A rubber plunger hangs in a hole in the frame of a balancing board. When a foot presses it, a blade under it dips into a light gate. Something must hold the plunger up against the frame. Datum: the plunger's axis and the frame's downward face.

- Plunger flange: 29 mm across, 1.6 mm thick, with two flats 26 mm apart, parallel to the blade's width.
- The dome is hollow to radius 10.3 mm at the flange; the blade moves 2 mm along the axis.
- Frame: hole 24 mm across; flat face out to 45 mm, 4.5 mm thick, which can be drilled and tapped M3 wherever suits.
- The blade must stand in line with its gate without being adjusted or checked by eye.
- The flange should seal against splashes.
- Push from the plunger: about 16 N.
- Made: 400,000 a year.

A flat ring under the flange does the holding, and its shape does the aligning. Its recess copies the flange with its two flats, 0.15 mm clear at each, so the plunger cannot turn in the ring. The three screw holes stand at 90°, 200° and 330° on a 17.5 mm radius. Those gaps are unequal, so the ring fits the frame in one position only and the blade always faces its gate.

The recess is 1.3 mm deep for a 1.6 mm flange. Tightening the screws until the ring meets the frame squeezes the rubber by up to 0.3 mm, which makes the seal and needs no torque judgement.

The 23 mm bore clears the hollow dome and still supports the flange over 3 mm of its width, or 1.5 mm at the flats. The ring is 43 mm across and 3 mm thick, inside the frame's face. It carries the squeeze as well as the plunger's 16 N: some 180 mm² of rubber, at a modulus of about 3 N/mm², pressed by 0.3 mm in 1.6 mm, pushes back with about 100 N. Of the 120 N in all, the widest gap between screws, 40 mm of arc, takes 43 N, which bends the 6.8 mm wide rim outside the recess to about 14 N/mm². Moulded ABS, which yields at about 40 N/mm², is strong enough, and the recess and holes come straight from the tool.

The seal is weakest midway between the screws. There 43 N would bow the rim by 0.2 mm, at a modulus of about 2,200 N/mm² for ABS; the rubber eases as the rim gives, and they settle at about 0.15 mm. Half of the squeeze is left, which still presses the flange to the frame all round. ABS and rubber both slacken under a standing load, so splash-test rings that have aged, not only new ones.

The model, in build123d:

```python
"""Plunger ring."""

import math
from build123d import *

M3_CLEAR = 3.4
RING_SCREW_R = 17.5
PLUNGER_D = 29
PLUNGER_FLANGE = 1.6
PLUNGER_SQUEEZE = 0.3
PLUNGER_FLATS, RING_D, RING_BORE, RING_T = 26, 43, 23, 3


def polar(radius, degrees, centre=(0, 0)):
    return centre[0] + radius * math.cos(math.radians(degrees)), centre[1] + radius * math.sin(math.radians(degrees))


RING_ANGLES = (90, 200, 330)

with BuildPart() as ring:
    with BuildSketch():
        Circle(RING_D / 2)
        Circle(RING_BORE / 2, mode=Mode.SUBTRACT)
        with Locations(*[polar(RING_SCREW_R, angle) for angle in RING_ANGLES]):
            Circle(M3_CLEAR / 2, mode=Mode.SUBTRACT)
    extrude(amount=-RING_T)
    with BuildSketch():
        Circle(PLUNGER_D / 2 + 0.2)
        Rectangle(PLUNGER_FLATS + 0.3, RING_D, mode=Mode.INTERSECT)
    extrude(amount=PLUNGER_SQUEEZE - PLUNGER_FLANGE, mode=Mode.SUBTRACT)

result = ring.part
```
